- The sprung half of a gear that takes the play out of a robot's last axis.
- It turns on the main half's 50 mm land. Datum: the face where both halves meet; angles run anticlockwise, seen from above, from the middle of a tooth of the main half. A retaining ring's groove starts 4.1 mm above it.
- The main half has 72 teeth, module 1. Both mesh with a 16-tooth pinion at 44 mm centres, which reaches 4.5 mm above the datum.
- Six springs, 4 mm across, lie half in each gear at radius 29.5 mm, every 60° from 15°. They are 11.1 mm long free and 8.5 fitted, and then push with 25 N each.
- For assembly this half is turned by one tooth against the springs, by hand tool, and locked by a 2 mm pin at radius 27 mm, 45°, with the teeth of both halves in line.
- Greased. 1,000 a year.

One tooth of 72 is 5°, which at the springs' radius is 2.6 mm: just what they are squeezed from free to fitted length. Six of them then give 6 × 25 × 0.0295 = 4.4 N m.

That puts 123 N on the teeth. On a 4 mm face it is about 70 MPa, so wear decides, not strength: 42CrMo4, hobbed, with induction-hardened teeth and a ground bore. The bore is 50.03 mm, free to turn on the land. The 4 mm thickness leaves 0.1 mm under the ring.

Six pockets, 2.1 mm deep, hold half of each spring and leave a 1.9 mm floor. They are as long as the free spring, so the gear goes on slack and is wound afterwards. Two 2.5 mm holes at radius 31 mm take a pin wrench. The locking pin's hole is placed to meet the other half's only when the gear is wound, so it can't be pinned wrongly.

The part in build123d (millimetres):

```python
"""J6 loose half. The datum, where both halves meet, lies at z = -63, and the retaining ring above it; one tooth lies on x."""

import math
from typing import NamedTuple
from build123d import *

TIGHT = 0.008  # a k5 shaft in its bearing


def polar(radius, angle, about=(0, 0)):
    return about[0] + radius * math.cos(math.radians(angle)), about[1] + radius * math.sin(math.radians(angle))


def circle_of(count, diameter, start=0, about=(0, 0)):
    return [polar(diameter / 2, start + 360 * k / count, about) for k in range(count)]


def pad(x0, x1, y0, y1, r):
    """The four corner circles of a rounded rectangle."""
    return [(x1 - r, y1 - r, r), (x0 + r, y1 - r, r), (x0 + r, y0 + r, r), (x1 - r, y0 + r, r)]


def spoke(angle, circles, about=(0, 0)):
    """Circles that lie so far out along a spoke, and so far anticlockwise of it."""
    return [(*polar(aside, angle + 90, polar(out, angle, about)), r) for out, aside, r in circles]


def tangents(circles, grow=0):
    """Where a band round circles (x, y, r) meets and leaves each one, anticlockwise; a negative r is a hollow."""
    normals = []
    for (x0, y0, r0), (x1, y1, r1) in zip(circles, circles[1:] + circles[:1]):
        normals.append(math.degrees(math.atan2(y1 - y0, x1 - x0) - math.acos((r0 - r1) / math.hypot(x1 - x0, y1 - y0))))
    arcs = []
    for (x, y, r), into, out in zip(circles, normals[-1:] + normals, normals):
        sweep = (out - into) % 360 - 360 * (r < 0)
        arcs.append([polar(r + grow, into + sweep * part, (x, y)) for part in (0, 0.5, 1)])
    return arcs


def band(circles, grow=0):
    """The face inside a band of straights and arcs round circles, grown by so much."""
    if len(circles) == 1:
        return Face(Wire.make_circle(circles[0][2] + grow, Plane(circles[0][:2])))
    arcs, edges = tangents(circles, grow), []
    for arc, following in zip(arcs, arcs[1:] + arcs[:1]):
        edges += [Edge.make_three_point_arc(*arc), Edge.make_line(arc[2], following[0])]
    return Face(Wire(edges))


def prism(circles, plane, start, end, grow=0, draft=0, edge=0):
    """A band raised from start to end along the plane's normal, narrowing by the draft, its far edge rounded."""
    with BuildPart() as body:
        outline = band(circles, grow)
        extrude(outline, abs(end - start), taper=draft)
        if edge:
            fillet(body.faces().sort_by(Axis.Z)[-1].edges(), edge)
    solid = body.part.solid() if end > start else body.part.solid().mirror(Plane.XY)
    return solid.moved(plane.offset(start).location)


def slab(circles, axis, start, end, **how):
    """A prism between two coordinates on the x, y or z axis."""
    way = -1 if axis == "y" else 1
    return prism(circles, {"x": Plane.YZ, "y": Plane.XZ, "z": Plane.XY}[axis], way * start, way * end, **how)


def rod(diameter, axis, start, end, at=(0, 0), **how):
    return slab([(*at, diameter / 2)], axis, start, end, **how)


def spot(facing, at, point=(0, 0)):
    """The point in space that lies at so much along the axis of facing, such as "-y"."""
    u, v = point
    return {"x": (at, u, v), "y": (u, at, v), "z": (u, v, at)}[facing[1]]


def stand(facing, at, point=(0, 0), spin=0):
    """The place of a piece whose own z looks that way."""
    way = spot(facing, int(facing[0] + "1"))
    return Plane(spot(facing, at, point), x_dir=(0, 1, 0) if facing[1] == "x" else (1, 0, 0), z_dir=way).location * Rot(0, 0, spin)


PITCH = {3: 0.5, 4: 0.7, 5: 0.8, 6: 1, 8: 1.25, 10: 1.5, 12: 1.75, 14: 2}
TAP_DRILL = {3: 2.5, 4: 3.3, 5: 4.2, 6: 5, 8: 6.8, 10: 8.5, 12: 10.2, 14: 12}
DRILL_POINT = math.tan(math.radians(20))  # height of a 140 degree point, by its radius
LEAD_IN = 0.5
LIP_SLOPE = math.tan(math.radians(25))  # of the cone on which a shaft enters a lip seal (DIN 3760)


class Holes(NamedTuple):
    """Like holes whose mouths lie at so much along an axis and look one way."""

    facing: str
    at: float
    points: list
    d: float
    depth: float
    kind: str = "drilled"  # or tapped, reamed, sunk (flat-bottomed)
    through: bool = False
    frame: Location = Location()  # for holes that lie aslant

    @property
    def drilled_depth(self):
        return self.depth + (3 * PITCH[self.d] if self.kind == "tapped" and not self.through else 0)

    def section(self):
        core = (TAP_DRILL[self.d] if self.kind == "tapped" and not self.through else self.d) / 2
        point = 0 if self.through or self.kind == "sunk" else core * DRILL_POINT
        points = [(0, 0), (self.d / 2, 0), (self.d / 2, -self.depth), (core, -self.depth), (core, -self.drilled_depth), (0, -self.drilled_depth - point)]
        return list(dict.fromkeys(points))


def spun(section):
    """The solid of a section (radius, z) about z."""
    return Solid.revolve(Face(Wire.make_polygon([(r, 0, z) for r, z in section])), 360, Axis.Z)


def cut(*features):
    """Takes holes and bores out of the part that is being built."""
    for feature in features:
        tool = spun(feature.section())
        add([tool.moved(feature.frame * stand(feature.facing, feature.at, point)) for point in feature.points], mode=Mode.SUBTRACT)


def remove(*solids):
    for solid in solids:
        add(solid, mode=Mode.SUBTRACT)


class Turned(NamedTuple):
    """A round piece from z = start up: the steps (diameter, z of its top) of its outside and of its bore."""

    start: float
    outside: list
    inside: list = []
    edge: float = LEAD_IN
    cones: tuple = (0, 0)  # what a seal's lead-in takes off the diameter of its lower and of its upper end

    def flank(self, steps, way):
        """Points (radius, z) up one flank, with every outer corner chamfered; way is 1 outside and -1 in the bore."""
        points, z = [], self.start
        for k, (d, top) in enumerate(steps):
            r = d / 2
            for end, other, turn in ((z, k - 1, 1), (top, k + 1, -1)):
                drop = (d - steps[other][0]) * way / 2 if 0 <= other < len(steps) else 99
                edge = min(self.edge, drop / 2, (top - z) / 3)
                cone = self.cones[turn < 0] / 2 if drop == 99 else 0
                if cone and way < 0:  # the rim between cone and bore may be narrow
                    edge = min(edge, 0.4 * (self.outside[min(turn, 0)][0] / 2 - cone - r))
                if cone and way > 0:
                    points += [(r - cone, end), (r, end + turn * cone / LIP_SLOPE)][::turn]
                elif drop > TIGHT:
                    points += [(r - way * edge, end), (r, end + turn * edge)][::turn]
                else:  # an inner corner, or the ramp onto a bearing's seat
                    points.append((r, end + turn * self.edge * (drop > 0)))
            z = top
        return points

    def section(self):
        bore = self.flank(self.inside, -1)[::-1] if self.inside else [(0, self.outside[-1][1]), (0, self.start)]
        return self.flank(self.outside, 1) + bore


def turn(piece):
    """Adds a turned body to the part that is being built."""
    revolve(Face(Wire.make_polygon([(r, 0, z) for r, z in piece.section()])), Axis.Z)


def involute(module, teeth, backlash):
    """Radius and half angle up one flank of a tooth, from its root to its tip."""
    pitch, pressure = module * teeth / 2, math.radians(20)
    base, root, tip = pitch * math.cos(pressure), pitch - 1.25 * module, pitch + module
    start = max(base, root)
    points = []
    for radius in [root] * (root < base) + [start + (tip - start) * part for part in (0, 0.35, 1)]:
        roll = math.acos(min(base / radius, 1))
        half = (math.pi * module - 2 * backlash) / (4 * pitch) + math.tan(pressure) - pressure - math.tan(roll) + roll
        points.append((radius, math.degrees(half)))
    return points


def gear_face(module, teeth, backlash):
    """The section of a spur gear, one tooth on x."""
    flank, edges = involute(module, teeth, backlash), []
    for k in range(teeth):
        rising, falling = ([polar(r, 360 * k / teeth + way * a) for r, a in flank] for way in (-1, 1))
        for run in (rising, falling):
            edges += [Edge.make_line(*run[:2])] * (len(run) > 3) + [Edge.make_three_point_arc(*run[-3:])]
        edges += [Edge.make_line(rising[-1], falling[-1]), Edge.make_line(falling[0], polar(flank[0][0], 360 * (k + 1) / teeth - flank[0][1]))]
    return Face(Wire(edges))


class Teeth(NamedTuple):
    module: float
    count: int
    start: float
    end: float
    backlash: float = 0.06

    @property
    def tip_d(self):
        return self.module * (self.count + 2)


def hob(teeth):
    """Cuts the gaps between the teeth out of the part that is being built."""
    gaps = band([(0, 0, teeth.tip_d / 2 + 2)]) - gear_face(teeth.module, teeth.count, teeth.backlash)
    extrude(Pos(0, 0, teeth.start) * gaps, teeth.end - teeth.start, dir=(0, 0, 1), mode=Mode.SUBTRACT)


RING_T, RING_GROOVE = 1, 0.6  # of the spiral retaining rings


class Split(NamedTuple):
    """A gear without play: its loose half is wound up by one tooth against six springs, so that the halves press on opposite flanks.
    A service pin holds it so until it is in mesh: the pin's holes in the two halves line up only when it is wound."""

    teeth: Teeth  # of the fixed half
    end: float  # of the loose half
    land: float  # the diameter that the loose half turns on
    radius: float  # of the springs
    wire: float
    spring_d: float
    coils: int
    fitted: float
    free: float
    corner: float  # of the springs' pockets
    pin: tuple  # diameter, radius and angle of the service pin, which lies midway between two springs
    wrench: tuple  # diameter and radius of the two holes for the pin wrench

    @property
    def angles(self):
        return [self.pin[2] + 30 + 60 * k for k in range(6)]

    def pin_hole(self, facing, at, depth):
        return Holes(facing, at, [polar(*self.pin[1:])], self.pin[0], depth, "reamed", True)

    @property
    def loose_holes(self):
        (d, radius), face, thickness = self.wrench, self.teeth.end, self.end - self.teeth.end
        return self.pin_hole("-z", face, thickness), Holes("-z", face, circle_of(2, 2 * radius, self.pin[2] + 60), d, thickness, through=True)

    @property
    def loose(self):
        return self.teeth._replace(start=self.teeth.end, end=self.end)

    @property
    def blank(self):
        return Turned(self.teeth.end, [(self.teeth.tip_d, self.end)], [(self.land + 0.03, self.end)], 0.3)

    @property
    def play(self):
        """The angle through which either half would turn from flank to flank."""
        return math.degrees(4 * self.teeth.backlash / (self.teeth.module * self.teeth.count))

    @property
    def groove(self):
        return self.land - 2 * RING_GROOVE, self.end + 0.1, self.end + RING_T + 0.2

    @property
    def depth(self):
        return self.spring_d / 2 + 0.1

    def pocket(self, way):
        """A pocket as long as the free spring, which bears on its anticlockwise (1) or its clockwise (-1) end."""
        half = self.spring_d / 2 + self.corner
        return self.radius - half, self.radius + half, *sorted(way * v for v in (self.fitted / 2, self.fitted / 2 - self.free))

    def pockets(self, way):
        outline = pad(*self.pocket(way), self.corner)
        return [slab(spoke(a - self.play * (way > 0), outline), "z", self.teeth.end, self.teeth.end + way * self.depth) for a in self.angles]

    def ring_groove(self):
        d, start, end = self.groove
        return rod(self.land + 2, "z", start, end) - rod(d, "z", start, end)

    def springs(self):
        return [Rot(0, 0, a) * Pos(self.radius, -self.fitted / 2, self.teeth.end) * Rot(-90, 0, 0) for a in self.angles]


SEAL_50 = (50, 62, 5)
J6_WHEEL = Teeth(1, 72, -73, -63)
J6_SPLIT = Split(J6_WHEEL, -59, SEAL_50[0], 29.5, 0.7, 4, 7, 8.5, 11.1, 1, (2, 27, 45), (2.5, 31))  # 25 N a spring: no play up to 4.4 N m at the flange
split = J6_SPLIT

with BuildPart() as half:
    turn(split.blank)
    hob(split.loose)
    remove(split.pockets(1))
    cut(*split.loose_holes)

result = half.part
```
